- A small roof over the place where cables part on a robot's turntable. It keeps chips, drips and dropped tools off them.
- Support: an upright steel mast, 6 mm thick and 62 mm wide. It has two M6 threads 15 mm below its top edge, 26 mm apart; the outer one is 24 mm from the mast's outer edge.
- The hood fastens to the mast's back. The cables pass in front, about 60 mm below its top, and spread up to 40 mm past its inner edge.
- Must come off with one tool.
- No load beyond a resting hand.
- 1,500 a year.

Chips must slide off, so the roof slopes. One strip of 2 mm mild steel does the job with a single bend: a 30 mm tab behind the mast, then a 130° fold over its top and a 90 mm roof running down in front.

The slope carries the roof about 69 mm ahead of the mast's front, and its edge ends some 54 mm below the mast's top. The cables stay open from below and the sides, where a fitter needs to reach them. The 3 mm inside radius lets the fold pass just over the mast's top edge.

The hood is 104 mm wide. It starts flush with the mast's outer edge and runs 42 mm past the inner one, which covers the spread leads. Two 6.6 mm holes in the tab take the M6 screws.

Laser cutting and one bend need no special tool. The piece is tumbled, since hands and cables come near its edges, and zinc plated.

CAD program (CadQuery, mm):

```python
"""Harness hood. It is drawn lying down: X points up the mast and Z forward, from the back of the tab's lower edge.
The mast's top is at x = 30, its back at z = 2 and its outer edge at y = -124."""

from math import cos, radians, sin
import cadquery as cq

CLEAR = 6.6  # M6, ISO 273
CLAMP_THICK = 2
CLAMP_HOLES = 88
MAST_HIGH, TIE_X, TIE_Y = 214, 155, -100
HOOD_Y, HOOD_TAB, HOOD_LONG, HOOD_FOLD, HOOD_RADIUS = (-124, -20), 30, 90, 130, 3  # a roof on the far mast, over the place where the leads of two motors part
HOOD_SCREWS = [(TIE_X + CLAMP_HOLES / 2 - (MAST_HIGH - HOOD_TAB), TIE_Y + y) for y in (0, 26)]

radius = HOOD_RADIUS + CLAMP_THICK
fold = (HOOD_TAB + radius * sin(radians(HOOD_FOLD)), radius * (1 - cos(radians(HOOD_FOLD))))

hood = (
    cq.Workplane("XZ", origin=(0, HOOD_Y[1], 0))
    .lineTo(HOOD_TAB, 0)
    .tangentArcPoint(fold, relative=False)
    .polarLine(HOOD_LONG, HOOD_FOLD)
    .polarLine(CLAMP_THICK, HOOD_FOLD + 90)
    .polarLine(HOOD_LONG, HOOD_FOLD + 180)
    .tangentArcPoint((HOOD_TAB, CLAMP_THICK), relative=False)
    .lineTo(0, CLAMP_THICK)
    .close()
    .extrude(HOOD_Y[1] - HOOD_Y[0])
)

# Clearance holes for screws
holes = cq.Workplane("XY").pushPoints(HOOD_SCREWS).circle(CLEAR / 2).extrude(CLAMP_THICK)

result = hood.cut(holes)
```
